- Fixed bar that a circuit breaker truck travels along. It must stop a closed breaker from moving, and an open one from closing between its two end positions, 200 mm apart.
- Datum: the rear face of the fixed front beam that carries the bar; heights from the truck's lead screw.
- Finger on the breaker, 9.6 mm thick. As the breaker closes in the front position, it swings down. Below a height of 14 mm it sweeps 91 to 112 mm behind the datum, and it ends 1.7 mm above the screw's axis. Open, it is 31 mm above.
- Interlock shoe in the same plane: 40 mm long, its lower corners rounded to 3 mm, centred 40 mm behind the datum in the front position. It must sit at height 6 mm in both end positions and at 14 mm between them.
- The bar passes a slot in the truck's front, 18 mm wide, from -17 to +15 mm. The truck's rear wall is 367 mm back.
- Forced cranking pushes the finger with 2.1 kN.
- 600 a year.

Both interlocks read the same top edge, so neither can get out of step with the other. The bar is 12 mm plate, 30 mm high and 335 mm long, with its top 14 mm above the screw.

Two notches, 30 mm wide and 14 mm deep, stand 200 mm apart. They clear the finger's sweep by 4 to 5 mm. Anywhere else the finger lands on the bar. Over the rear dip, which it crosses on the way, it lands as low as 6 mm: that is only 4 mm short of closed, and the contacts already touch. There the shoe alone, which is up at 14 mm, keeps the breaker from closing. Two dips, 8 mm deep, let the shoe down in the end positions, and their ramps of 8 in 12 mm lift it as the truck leaves. The 40 mm shoe bridges the 30 mm notches, so it can't drop into one.

The worst load comes when a closed breaker is cranked out from the rear position. The push at the notch's top edge bends the 16 × 12 mm left under the front notch: 2.1 kN × 22 mm / 512 mm³ + 2.1 kN / 192 mm² = 101 MPa. Mild steel yields at 235 MPa. The profile is laser cut, and the bar is welded to the beam and zinc plated with it.

The model, in build123d:

```python
"""Lock bar. At the test and at the service position it has a notch for the lock finger, and a dip for the interlock slide."""

from math import radians, sin, tan
from build123d import *

STROKE = 200
BEAM_Y = 20
BEAM_W = 40
CHASSIS_Y = BEAM_Y + BEAM_W
LOCK_BAR_T = 12
LOCK_BAR_TOP = 14
LOCK_NOTCH = (101, 30)
SHOE_Y = 100
SHOE_L = 40
SHOE_LIFT = 8
SHOE_RAMP = 12
PX = (1, 0, 0)
PY = (0, 1, 0)
PZ = (0, 0, 1)
CUT = Mode.SUBTRACT


def outline(*corners):
    """A face from corners (u, v) or (u, v, radius)."""
    edges, ends = [], []
    for before, corner, after in zip(corners[-1:] + corners[:-1], corners, corners[1:] + corners[:1]):
        point = Vector(*corner[:2])
        if len(corner) == 2:
            ends.append((point, None, point))
            continue
        a, b = ((Vector(*other[:2]) - point).normalized() for other in (before, after))
        half = radians(a.get_angle(b)) / 2
        crown = point + (a + b).normalized() * (corner[2] / sin(half) - corner[2])
        ends.append((point + a * (corner[2] / tan(half)), crown, point + b * (corner[2] / tan(half))))
    for (start, crown, end), following in zip(ends, ends[1:] + ends[:1]):
        if crown is not None:
            edges.append(Edge.make_three_point_arc(start, crown, end))
        if (following[0] - end).length > 1e-6:
            edges.append(Edge.make_line(end, following[0]))
    return Face(Wire(edges))


def oblong(w, h, radius=0, at=(0, 0)):
    return outline(*[(at[0] + i * w / 2, at[1] + j * h / 2, radius)[:3 if radius else 2] for i, j in ((-1, -1), (1, -1), (1, 1), (-1, 1))])


def prism(axis, start, end, *faces, mode=Mode.ADD):
    """Extrudes sketches along an axis. They are drawn in (y, z) for X, (x, z) for Y and (x, y) for Z."""
    plane, way = {"X": (Plane.YZ, PX), "Y": (Plane.XZ, PY), "Z": (Plane.XY, PZ)}[axis]
    place = Location(Vector(way) * min(start, end)) * plane.location
    extrude([face.moved(place) for face in faces], abs(end - start), dir=way, mode=mode)


def block(x0, x1, y0, y1, z0, z1, mode=Mode.ADD):
    with Locations(((x0 + x1) / 2, (y0 + y1) / 2, (z0 + z1) / 2)):
        Box(abs(x1 - x0), abs(y1 - y0), abs(z1 - z0), mode=mode)


t, top, flat, (notch, wide) = LOCK_BAR_T / 2, LOCK_BAR_TOP, SHOE_L / 2 - 1.5, LOCK_NOTCH
dip = outline((-flat - SHOE_RAMP, top), (-flat, top - SHOE_LIFT, 2), (flat, top - SHOE_LIFT, 2), (flat + SHOE_RAMP, top))
with BuildPart() as bar:
    block(-t, t, 0, STROKE + 135, -16, top)
    for y in (0, STROKE):
        prism("X", -t, t, oblong(wide, 2 * top, 2, (notch + y, top)), dip.moved(Pos(SHOE_Y - CHASSIS_Y + y, 0)), mode=CUT)

result = bar.part
```
